In our transfer switch a cam throws each breaker through a U-shaped arm. We need the axle on which the arm and the breaker's two toggles turn, 68° a few times a week.

Distances run along the axle from the cam's axis:
- Cam rim: 30.5 mm.
- Arm cheeks: 32.4 to 33.6 mm and 71.2 to 72.4 mm, with 3.1 mm holes.
- Toggle hubs: from 35.1 mm, bored 3.1 mm and carried by the breaker's shell.
- End plate: a round pocket, 4.6 mm wide, from 72.7 to 74.3 mm.

The axle goes in from outside, before the end plate. The worst load is a hand tearing a welded contact open. 50 N on the 47 mm grip gives 2350 N mm, and the cam moves the arm's ball 12.6 mm per radian, so the ball's load is 190 N. With its overhang and the toggles' push, allow 300 N at the inner cheek. Dry indoor cabinet; 60,000 a year.

The axle must carry the arm, stay in place without a clip and keep off the cam. At 60,000 a year it is headed in one blow from C10C wire, then zinc plated.

- **Shank:** 3 mm, which leaves 0.1 mm of play in arm and toggles. The inner cheek's middle stands 2.1 mm from the nearest toggle hub, so 300 N bends the shank with 300 x 2.1 / 2.65 = 240 MPa, which drawn C10C wire carries.
- **Head:** 4.4 mm wide and 1.4 mm high. It can't pass the cheek's 3.1 mm hole, and it turns in the end plate's pocket, which supports the outer end.
- **Length:** the shank is 40.6 mm long and ends at 31.8 mm, 1.3 mm clear of the cam. The head has 0.5 mm to the pocket's floor. If the axle slides out that far, its end still reaches through the inner cheek.

CAD program (FreeCAD, mm):

```python
"""Axle. Its head lies between the arm and the end plate."""

import FreeCAD as App
import Part
from FreeCAD import Vector

AXLE_D = 3
AXLE_HEAD = (4.4, 1.4)
AXLE_X = 31.8
ARM_T = 1.2
ARM_X = (33, 71.8)

cheek = ARM_X[1] + ARM_T / 2
axle = Part.makeCylinder(AXLE_D / 2, cheek - AXLE_X, Vector(0, 0, AXLE_X))
head = Part.makeCylinder(AXLE_HEAD[0] / 2, AXLE_HEAD[1], Vector(0, 0, cheek))
axle = axle.fuse(head).removeSplitter()

result = axle
Part.show(result)
```
